Customers bolt their tooling flat against the front of this piece, on four M8 threads spaced 96 x 30 mm about its centre; it joins that tooling to an air cylinder's three rods. The piston rod, 15.97 mm across, meets it at the centre and pushes with up to 804 N, and two 19.97 mm guide rods, whose spacing is set by their own bearings, meet it 40 mm to each side and take 200 N across the stroke; all three are held by M8 bolts with low heads, 13 mm wide and 5 mm high. With the rods drawn in, the cylinder's body is 8 mm behind this piece. Allow 130 x 60 mm of room, indoor air up to 60 °C, frequent tool changes and 4,000 a year.

Frequent tool changes wear threads, so I choose C45 steel, nickel plated against rust. The plate is sawn from bright flat bar and milled on both sides to 112 x 48 x 8 mm. That leaves 4 mm of steel outside the tool threads and one diameter of thread in each. The threads run right through, so a tool screw may go in 14 mm at most from the tool face: at 16 mm it would strike the cylinder's body.

The worst steady bending comes when the push in the middle is held at the tool holes: 402 N × 48 mm = 19.3 N m. Counting only the 31.8 mm of full-thickness steel beside the centre recess, the stress is 57 MPa.

Counterbores 5.2 mm deep sink the bolt heads below the tool face. On the back, recesses 0.8 mm deep seat the rods, 20.1 mm wide for the guides and 16.2 mm for the piston rod. They are loose on purpose, so the guides keep the spacing of their bearings. Under each head 2 mm of steel is clamped against the rod.

CAD program (OpenSCAD, mm):

```openscad
// Tool plate. z = 0 is the face toward the body.

$fn = 96;

GUIDE_PITCH = 80;
GUIDES = [-GUIDE_PITCH / 2, GUIDE_PITCH / 2];
BREAK = 0.3;  // broken edges
M8 = 8;
M8_CLEAR = 9;
THREAD_MOUTH = 0.2;  // chamfer beyond the major diameter
PLATE_W = 112;
PLATE_H = 48;
PLATE_T = 8;
TOOL_HOLES = [96, 30];  // M8 for the user's tooling
CBORE_D = 14;
CBORE_DEPTH = 5.2;
PILOT_DEPTH = 0.8;  // recesses that seat the rods
PILOT_LEAD = 0.2;
GUIDE_D = 20;
GUIDE_PILOT_D = GUIDE_D + 0.1;  // lets the rods take the pitch of their own bushes
ROD_D = 16;
ROD_PILOT_D = ROD_D + 0.2;  // a seat only: the rod is guided inside the cylinder
PILOTS = [[GUIDES[0], GUIDE_PILOT_D], [0, ROD_PILOT_D], [GUIDES[1], GUIDE_PILOT_D]];  // in the plate: place, diameter
eps = 0.01;

// Plate with its top and bottom edges broken
module blank() {
    hull() {
        translate([-PLATE_W / 2, -PLATE_H / 2, BREAK])
            cube([PLATE_W, PLATE_H, PLATE_T - 2 * BREAK]);
        translate([-PLATE_W / 2 + BREAK, -PLATE_H / 2 + BREAK, 0])
            cube([PLATE_W - 2 * BREAK, PLATE_H - 2 * BREAK, PLATE_T]);
    }
}

// Cutter for a 45 degree chamfer c around a hole d that opens upward at z = 0
module mouth(d, c) {
    translate([0, 0, -c - eps])
        cylinder(h = c + 2 * eps, r1 = d / 2 - eps, r2 = d / 2 + c + eps);
}

module counterbored_hole() {
    translate([0, 0, -eps])
        cylinder(h = PLATE_T + 2 * eps, d = M8_CLEAR);
    translate([0, 0, PLATE_T - CBORE_DEPTH])
        cylinder(h = CBORE_DEPTH + eps, d = CBORE_D);
    translate([0, 0, PLATE_T])
        mouth(CBORE_D, BREAK);
}

module tool_hole() {
    translate([0, 0, -eps])
        cylinder(h = PLATE_T + 2 * eps, d = M8);
    translate([0, 0, PLATE_T])
        mouth(M8, THREAD_MOUTH);
    mirror([0, 0, 1])
        mouth(M8, THREAD_MOUTH);
}

module pilot(d) {
    translate([0, 0, -eps])
        cylinder(h = PILOT_DEPTH + eps, d = d);
    mirror([0, 0, 1])
        mouth(d, PILOT_LEAD);
}

difference() {
    blank();
    for (x = [GUIDES[0], 0, GUIDES[1]])
        translate([x, 0, 0])
            counterbored_hole();
    for (x = [-1, 1], y = [-1, 1])
        translate([x * TOOL_HOLES[0] / 2, y * TOOL_HOLES[1] / 2, 0])
            tool_hole();
    for (p = PILOTS)
        translate([p[0], 0, 0])
            pilot(p[1]);
}
```
